A safety laser scanner of 1.1 kg hangs upside down under the top plate of a driverless vehicle, and this part carries it. The scan plane has to be levelled once, and the scanner must come out towards the vehicle's corner without taking the nuts off their studs.

Take the scanner's axis as origin, with x pointing out to the corner and z up, so that y points left as seen from above. Three M5 studs, 25 mm long, hang from the plate at (0, 63), (0, −63) and (−61, 35); their flange nuts are 11.8 mm across and 5 mm high. The scanner's flat top has four M5 threads at (±35.4, 0) and (0, ±35.4). About 8 mm should remain between the plate and the bracket. Each vehicle has two, so 200 are made a year.

Three studs define a plane, so nuts above and below the bracket set its tilt without strain. One turn of a nut is 0.8 mm. The bracket then turns about the line through the other two studs. The rear stud lies only 61 mm from that line, so there one turn tilts the scanner by 0.75°; at the outer studs it is less. A sixth of a turn, one flat of the nut, is at most 0.13°, fine enough to level by hand.

For removal, all three holes become 5.5 mm slots that open away from the corner. With only the lower nuts loosened, the bracket and scanner slide out together along x, and the upper nuts keep the level for their return. The rim round each stud is 4 mm wider than the nut's flange, so the nut bears on metal at both sides of the slot.

The part is flat 6061, cut by laser. It is 5 mm thick because the scanner's M5 countersunk heads sink 3.1 mm and should lie flush, clear of the plate above. For 1.1 kg that is ample. The outline simply joins the studs and screws, with rounded corners.

The part in build123d (millimetres):

```python
"""Scanner bracket."""

import math
from functools import cache
from build123d import *

BRACKET_T = 5
SCANNER_SCREWS = (50, 50)
FLANGE_NUT = (8, 5, 11.8)
BRACKET_STUDS = ((0, 63), (0, -63), (-61, 35))  # from the scanner's axis, out along the corner's diagonal and across it
CLEAR = {2.5: 2.7, 3: 3.4, 4: 4.5, 5: 5.5, 6: 6.6, 8: 9, 10: 11}


def outline(points, plane=Plane.XY):
    """A closed sketch through (x, y) or (x, y, r): r rounds that corner, and a negative r chamfers it."""
    spots, corners = [Vector(p[0], p[1]) for p in points], []
    for k, here in enumerate(spots):
        r = points[k][2] if len(points[k]) > 2 else 0
        back, on = (spots[k - 1] - here).normalized(), (spots[(k + 1) % len(spots)] - here).normalized()
        half = math.radians(back.get_angle(on)) / 2
        cut = r / math.tan(half) if r > 0 else -r
        crown = here + (back + on).normalized() * (r / math.sin(half) - r) if r > 0 else None
        corners.append((here + back * cut, crown, here + on * cut))
    edges = []
    for (start, crown, end), following in zip(corners, corners[1:] + corners[:1]):
        if crown is not None:
            edges.append(Edge.make_three_point_arc(start, crown, end))
        elif (end - start).length > 1e-6:
            edges.append(Edge.make_line(start, end))
        if (following[0] - end).length > 1e-6:
            edges.append(Edge.make_line(end, following[0]))
    face = Face(Wire(edges))
    return plane * (face if face.normal_at().Z > 0 else -face)


def on_circle(d, angles):
    return [(d / 2 * math.cos(math.radians(a)), d / 2 * math.sin(math.radians(a))) for a in angles]


def countersunk(points, d, depth, at=Location()):
    """Holes for ISO 10642 screws."""
    with Locations(*(at * Pos(*p) for p in points)):
        CounterSinkHole(CLEAR[d] / 2, 1.12 * d, depth, 90)


def scanner_spots():
    """The scanner's screws, as they lie in its bracket."""
    return on_circle(math.hypot(*SCANNER_SCREWS), range(0, 360, 90))


@cache
def make_scanner_bracket():
    """Hangs between the nuts of three studs, by which the scanner is levelled, and slides off them along x. Its origin lies on the scanner's axis."""
    (_, side), _, (back, aside) = BRACKET_STUDS
    rim = FLANGE_NUT[2] / 2 + 4
    with BuildPart() as bracket:
        with BuildSketch():
            add(outline([(46, -14, 8), (46, 14, 8), (rim + 2, side + rim, 6), (-rim, side + rim, 3), (-rim, aside + rim, 3), (back - rim, aside + rim, 3), (back - rim, aside - rim, 3),
                         (-46, -8, 8), (-rim, -aside - rim, 8), (-rim, -side - rim, 3), (rim + 2, -side - rim, 6)]))
            with Locations(*((x - rim, y) for x, y in BRACKET_STUDS)):
                SlotCenterToCenter(2 * rim, CLEAR[5], mode=Mode.SUBTRACT)
        extrude(amount=-BRACKET_T)
        countersunk(scanner_spots(), 5, BRACKET_T, Location())
    return bracket.part


result = make_scanner_bracket()
```
